Design the front end of a toy camera drone. It holds two headlights and a hand-tilted camera, level to 90° down. Mm: x aft, z from ground, y from centreline.

**Body behind:** joint at x -54.5, 25.9 either side. Notches 3.8 wide at y ±11.9 pass a 1.2 bulkhead; behind it, seats at z 12.5 take 1.4 screws from above at x -51.4.

**Roof:** tongue above z 24.7, half-width 11.5 at x -66, 21 at x -54.5.

**Headlights:** window corners (y, z), mirrored: (14.8, 6.5), (19.8, 6.5), (24, 14.7), (24, 24), (22, 27), (13.8, 25.6), (15.3, 20.5). The lenses are 0.15 smaller all round, with a flange behind the skin, and enter from behind.

**Camera:** 14 wide, 8 high, 10 ahead of its axis at x -61, z 12.3. Pins 2.4 across end at y ±9.6; the body closes what lies behind. Its 5 mm ribbon rises at the back as it tilts.

Camera load 10 N; 200,000 yearly.

Headlights and camera go in from behind, so the piece is drawn forwards in ABS and parted at its back. Walls are 1 mm.

The camera sits in a pocket 14.5 mm wide, open below so that it can look down. Its pins run in slots that are open to the rear. Closed holes would have to be sprung over the pins; with slots the camera slides straight in, and the body behind takes a backward push. The slots end in round seats 2.6 mm across. A third slot in the pocket's ceiling gives the rising ribbon room.

The headlight windows pierce the slanted skin, where core and cavity shut without a slide.

Two lugs, 3.6 mm wide and about 1.9 mm thick, reach through the bulkhead to the screws. Their upright holes lie across the draw and need the one slide. The roof's recess has 0.2 mm of clearance. A round boss with a blind hole decorates the brow.

The part in FreeCAD (millimetres):

```python
"""Nose."""

import math
import FreeCAD as App
import Part
from FreeCAD import Vector

WALL = 1.0
DRAFT = 0.7
SHUT_OFF = 3  # the draft of the camera's slots, at whose edges the mould's halves shut on each other
PLAY = 0.2
PLAN = [(-76, 24), (-26, 28.5), (-15, 21), (14, 20), (22, 23), (47, 22.5), (54, 17)]
BELLY_Z, KNEE_Z, BELT_Z, EAVE_Z, PEAK_Z = 2.2, 6.5, 14.5, 28.5, 38
BELLY_INSET = 3.5
ROOF_INSET = [7.5, 7, 7, 8, 8.5, 5.5, 2.5]  # of each edge of the plan, at PEAK_Z
CROWN = [(-78, 22.5, 1.5), (-68, 27.5, 1.5), (-57, 31.5, 1.5), (-44, 34.3, 1.5), (-30, 36, 2), (-12, 36.6, 3.5), (6, 36.4, 5.5), (24, 35.4, 7), (42, 33.4, 7), (58, 30.6, 7)]  # x, height, sag
CROWN_W, SHOULDER_R = 32, 2.5
NOSE_FACETS = [((-72, 0, 23.5), 180, 48), ((-72, 0, 23.5), 180, -25), ((-65, 20, 20.5), 135, 28), ((-65, 20, 20.5), 135, -20), ((-50, 0, BELLY_Z), 180, -80)]  # a point, heading, rise: brow, chin, lamp, cheek, throat
NOSE_X = -54.5
DECK_Z = 23.7
HOOD = [(-66, 11.5), (NOSE_X, 21)]  # the tongue that lies between the headlights
SCOOP_W = 11.8
LENS = [(14.8, 6.5), (19.8, 6.5), (24, 14.7), (24, 24), (22, 27), (13.8, 25.6), (15.3, 20.5)]  # seen from the front
EYE_D, EYE_X, EYE_Z = 4.6, -73, 23.7
NOSE_SCREW, LUG_W, LUG_T, LUG_Z = (-51.4, 11.9), 3.6, 2, 12.5  # the nose's two lugs pass through the bulkhead and are screwed down behind it
CAMERA_X = -61
CAMERA_Z = 12.3
CAMERA_W = 14
CAMERA_H = 8
PIN_D, PIN_Y, RIBBON_W = 2.4, 9.6, 6
SMALL_HOLE = 1.6
ALONG_X = App.Placement(Vector(0, 0, 0), App.Rotation(Vector(1, 1, 1), 120)).toMatrix()  # lays what is drawn along z along x
SIDES = (1, -1)


def polar(r, angle, z=0):
    return (r * math.cos(math.radians(angle)), r * math.sin(math.radians(angle)), z)


def lean(height, draft=DRAFT):
    return abs(height) * math.tan(math.radians(draft))


def both_sides(half):
    return [*half, *((x, -y) for x, y in reversed(half))]


def inset(points, by):
    """The polygon with its edges moved inwards, all alike or each by its own amount."""
    edges = list(zip(points, points[1:] + points[:1]))
    turn = math.copysign(1, sum(a[0] * b[1] - b[0] * a[1] for a, b in edges))
    lines = []
    for (a, b), d in zip(edges, by if isinstance(by, list) else [by] * len(points)):
        n = Vector(a[1] - b[1], b[0] - a[0], 0).normalize() * turn
        lines.append((n.x, n.y, n.x * a[0] + n.y * a[1] + d))
    return [((c * e - f * b) / (a * e - d * b), (a * f - d * c) / (a * e - d * b)) for (a, b, c), (d, e, f) in zip(lines[-1:] + lines, lines)]


def faceted(points, levels):
    """A solid of flat facets through the polygon, as inset at each level (z, inset)."""
    rings = [[Vector(x, y, z) for x, y in inset(points, by)] for z, by in levels]
    sides = [[a[i - 1], a[i], b[i], b[i - 1]] for a, b in zip(rings, rings[1:]) for i in range(len(points))]
    faces = [Part.Face(Part.makePolygon(corners + corners[:1])) for corners in [rings[0], *sides, rings[-1]]]
    return Part.Solid(Part.Shell(faces))


def prism(points, z0, z1, draft=DRAFT):
    """The polygon at z0, widening by its draft towards z1."""
    return faceted(points, [(z0, 0), (z1, -lean(z1 - z0, draft))])


def bar(x0, x1, y0, y1, z0, z1, draft=DRAFT):
    """A rib or pocket: the rectangle at z0, widening by its draft towards z1."""
    return prism([(x0, y0), (x1, y0), (x1, y1), (x0, y1)], z0, z1, draft)


def post(x, y, z0, z1, d, draft=DRAFT):
    """A boss or bore: d across at z0, widening by its draft towards z1."""
    foot, way = Vector(x, y, z0), Vector(0, 0, math.copysign(1, z1 - z0))
    if draft:
        return Part.makeCone(d / 2, d / 2 + lean(z1 - z0, draft), abs(z1 - z0), foot, way)
    return Part.makeCylinder(d / 2, abs(z1 - z0), foot, way)


def bore(x, y, z0, z1, d, lead=0.2):
    """A seat from its mouth at z0 to z1, with a lead-in."""
    return post(x, y, z0, z1, d, 0).fuse(post(x, y, z0 + math.copysign(lead, z1 - z0), z0, d, 45))


def ahead(x):
    return Part.makeBox(x + 130, 220, 140, Vector(-130, -110, -50))


def hull(wall=0.0):
    """The skin of the body, or the room that a wall leaves inside it."""
    roof = [d + wall * math.hypot(1, d / (PEAK_Z - EAVE_Z)) for d in [*ROOF_INSET, *ROOF_INSET[-2::-1], 1]]
    sections = []
    for x, z, sag in CROWN:
        top = z - 1.05 * wall
        left, right = Vector(x, -CROWN_W, top - sag), Vector(x, CROWN_W, top - sag)
        arc = Part.Arc(left, Vector(x, 0, top), right).toShape()
        rest = Part.makePolygon([right, Vector(x, CROWN_W, -1), Vector(x, -CROWN_W, -1), left])
        sections.append(Part.Wire([arc, *rest.Edges]))
    crown = Part.makeLoft(sections, True, False, False, 8)

    body = faceted(both_sides(PLAN), [(BELLY_Z + wall, BELLY_INSET + wall / 2), (KNEE_Z + 0.35 * wall, 0.25 + wall), (BELT_Z, wall), (EAVE_Z - 0.35 * wall, 0.35 + wall), (PEAK_Z, roof)])
    for (x, y, z), heading, rise in NOSE_FACETS:
        for side in SIDES if y else (1,):
            out = Vector(*polar(math.cos(math.radians(rise)), side * heading, math.sin(math.radians(rise))))
            body = body.cut(Part.makeCylinder(200, 200, Vector(x, side * y, z) - out * wall, out))
    body = body.common(crown)
    back = max((face for face in body.Faces if not isinstance(face.Surface, Part.Plane)), key=lambda face: face.Area)
    shoulders = [edge for edge in back.Edges if edge.CenterOfMass.x > NOSE_X and abs(edge.CenterOfMass.y) > SCOOP_W]
    return body.makeFillet(SHOULDER_R - wall, shoulders)


def hood(play=0.0):
    """What the top cover takes of the nose."""
    return prism(inset(both_sides([*HOOD, (NOSE_X + 3, HOOD[1][1] + 2.5)]), -play), 40, DECK_Z + 1, 0)


def lens_window(side):
    """The prism along x in which a lens lies."""
    return prism([(side * y, z) for y, z in LENS], -73, NOSE_X + 1, 1).transformed(ALONG_X)


def camera_pocket(wall=0.0):
    side, top = CAMERA_W / 2 + 0.25 + wall, CAMERA_Z + CAMERA_H / 2 + 0.1 + wall
    if wall:
        return bar(-side, side, -5, top, NOSE_X - 0.2, -75).transformed(ALONG_X)
    return bar(-side, side, -5, top, NOSE_X + 1, -75).transformed(ALONG_X)


def camera_slots():
    """The slots for the camera's pins, and the one into which its ribbon rises as it looks down."""
    r, flare, roof_z = (PIN_D + PLAY) / 2, lean(NOSE_X + 1 - CAMERA_X, SHUT_OFF), CAMERA_Z + CAMERA_H / 2
    reach = PIN_Y - 0.6
    upper, lower = Vector(CAMERA_X, -reach, CAMERA_Z + r), Vector(CAMERA_X, -reach, CAMERA_Z - r)
    seat = Part.Arc(upper, Vector(CAMERA_X - r, -reach, CAMERA_Z), lower).toShape()
    mouth = Part.makePolygon([lower, Vector(NOSE_X + 1, -reach, CAMERA_Z - r - flare), Vector(NOSE_X + 1, -reach, CAMERA_Z + r + flare), upper])
    pins = Part.Face(Part.Wire([seat, *mouth.Edges])).extrude(Vector(0, 2 * reach, 0))
    return [pins, bar(-RIBBON_W / 2, RIBBON_W / 2, roof_z - 0.5, roof_z + 2, CAMERA_X - 1.5, NOSE_X + 1, SHUT_OFF).transformed(ALONG_X)]


mid_wall = hull(WALL / 2)  # what joins the skin from inside or outside ends in the middle of its wall

nose = hull().cut(hull(WALL)).common(ahead(NOSE_X))
nose = nose.fuse(camera_pocket(WALL).common(mid_wall))
for side in SIDES:  # lugs
    x, y = NOSE_SCREW[0], side * NOSE_SCREW[1]
    lug = bar(y - LUG_W / 2, y + LUG_W / 2, LUG_Z + 0.04, LUG_Z + LUG_T - 0.04, x + 2, -75).transformed(ALONG_X)
    nose = nose.fuse(lug.common(mid_wall))
    nose = nose.cut(post(x, y, LUG_Z - 1, LUG_Z + LUG_T + 1, SMALL_HOLE, 0))
nose = nose.fuse(post(0, EYE_Z, EYE_X, -66, EYE_D, 2).transformed(ALONG_X).cut(mid_wall))  # the dummy sensor in the brow
nose = nose.cut(bore(0, EYE_Z, EYE_X, EYE_X + 1, EYE_D / 2).transformed(ALONG_X))
for tool in [hood(PLAY), camera_pocket(), *(lens_window(side) for side in SIDES), *camera_slots()]:
    nose = nose.cut(tool)

result = nose.removeSplitter()
Part.show(result)
```
